Under a crawler that climbs steel hulls, seven magnet blocks, together 52 x 196 x 25 mm, hang from a yoke of 58 x 224 mm whose underside stands 34.5 mm above the steel. They need a housing that keeps out sea water, adds little to the magnets' gap and stays at least 7 mm off flat steel. Four M5 screws come down through the yoke at ±15 and ±107 mm from its middle. Driving either way, the housing must lift itself over beads 12 mm high against pushes of up to 650 N, while a rubber skirt passes 40 mm from its long centre line; 60 a year.

The floor lies in the magnets' gap, so it must be non-magnetic and thin: 316, 1.5 mm thick, which leaves 8 mm to the steel.

A skid runs all round the floor. It slopes at 30 degrees over 10 mm and rises 5.8 mm, so its top edge is 13.8 mm above the steel and a 12 mm bead meets the slope, not a wall. At 74 mm wide it clears the skirt by 3 mm.

The pocket is 54 x 204 mm and 25 mm deep, level with the magnets. The space round them is filled with epoxy; the magnets themselves back the thin floor. The long walls are 2 mm; the ends are 10 mm, to hold the M5 threads.

Milling from flat bar makes floor, skid and threads in one piece. A folded can would have welds exactly where it scrapes.

The part in build123d (millimetres):

```python
"""Magnet can, as it hangs, z up. Under the magnets' pull tyres and yokes give 1.5, so the steel then lies at z = 1.5, not at 0."""

import math
from collections import namedtuple
from build123d import *

DOWN = (0, 0, -1)
COARSE = {3: 0.5, 4: 0.7, 5: 0.8, 6: 1.0, 8: 1.25, 10: 1.5}  # ISO 261
Holes = namedtuple("Holes", "name at way d depth through pitch sink ream flat pointed", defaults=(False, None, None, False, False, False))


def level(points, z):
    return [(x, y, z) for x, y in points]


def both_ends(points):
    return [(side * x, y) for side in (1, -1) for x, y in points]


def both_sides(points):
    return [(x, side * y) for side in (1, -1) for x, y in points]


def tapped(name, at, way, size, depth, through=False, pitch=None):
    return Holes(name, at, way, size, depth, through, pitch or COARSE[size])


def core_drill(holes):
    """Diameter and depth of the hole that is drilled for a thread."""
    d = holes.d - holes.pitch
    return (round(d, 1) if d < 13 else math.floor(2 * d) / 2), holes.depth + (0 if holes.through else 2 * holes.pitch)


def pilot_drill(holes):
    """Diameter and depth of the hole that is drilled for a reamer."""
    return round(holes.d - (0.2 if holes.d < 13 else 0.5), 1), holes.depth + 0.6


def section(outside, bore=None):
    """The half section of a round piece, to be revolved about z."""
    bore = bore or [(0, outside[0][1]), (0, outside[-1][1])]
    return Face(Wire.make_polygon([(r, 0, z) for r, z in [*outside, *reversed(bore)]]))


def drill(*patterns):
    """Cuts patterns of holes in the piece that is being built; threads are plain, at their major diameter."""
    for holes in patterns:
        wall = [(holes.d / 2, -1), (holes.d / 2, holes.depth)]
        if holes.sink:
            wall[:1] = [(holes.sink / 2, -1), (holes.sink / 2, 0), (holes.d / 2, (holes.sink - holes.d) / 2)]
        if holes.pitch and not holes.through or holes.ream and holes.pointed:
            d, depth = core_drill(holes) if holes.pitch else pilot_drill(holes)
            wall += [(d / 2, holes.depth), (d / 2, depth)]
        point = holes.pointed * wall[-1][0] / math.tan(math.radians(59))
        tool = Solid.revolve(section(wall, [(0, -1), (0, wall[-1][1] + point)]), 360, Axis.Z)
        with Locations(*[Plane(origin=at, z_dir=holes.way) for at in holes.at]):
            add(tool, mode=Mode.SUBTRACT)


MAGNET_GAP = 11
MAGNET_BLOCK = (52, 28, 25)
YOKE_Z = MAGNET_GAP + MAGNET_BLOCK[2]
CAN_SIZE, CAN_EDGE, CAN_FLOOR, CAN_POCKET, CAN_CORNER = (58, 224), 4, 1.5, (54, 204), 5.5
CAN_BOTTOM = MAGNET_GAP - CAN_FLOOR
SKID_SIZE, SKID_CORNER, SKID_H, SKID_RUN, SKID_ANGLE = (74, 226), 12, 8, 10, 30
SKID_RISE = SKID_RUN * math.tan(math.radians(SKID_ANGLE))
CAN_SCREW_X, CAN_SCREW_Y = 15, (CAN_SIZE[1] + CAN_POCKET[1]) / 4
CAN_SCREWS = both_sides(both_ends([(CAN_SCREW_X, CAN_SCREW_Y)]))
CAN_HOLES = tapped("yoke screws", level(CAN_SCREWS, YOKE_Z), DOWN, 5, 12)

with BuildPart() as can:
    with BuildSketch(Plane.XY.offset(CAN_BOTTOM + SKID_RISE)):
        RectangleRounded(*SKID_SIZE, SKID_CORNER)
    extrude(amount=SKID_H - SKID_RISE)
    extrude(can.faces().sort_by(Axis.Z)[0], SKID_RISE, taper=90 - SKID_ANGLE)
    with BuildSketch(Plane.XY.offset(YOKE_Z)):
        RectangleRounded(*CAN_SIZE, CAN_EDGE)
    extrude(amount=CAN_BOTTOM + SKID_H - YOKE_Z)
    with BuildSketch(Plane.XY.offset(YOKE_Z)):
        RectangleRounded(*CAN_POCKET, CAN_CORNER)
    extrude(amount=-MAGNET_BLOCK[2], mode=Mode.SUBTRACT)
    drill(CAN_HOLES)

result = can.part
```
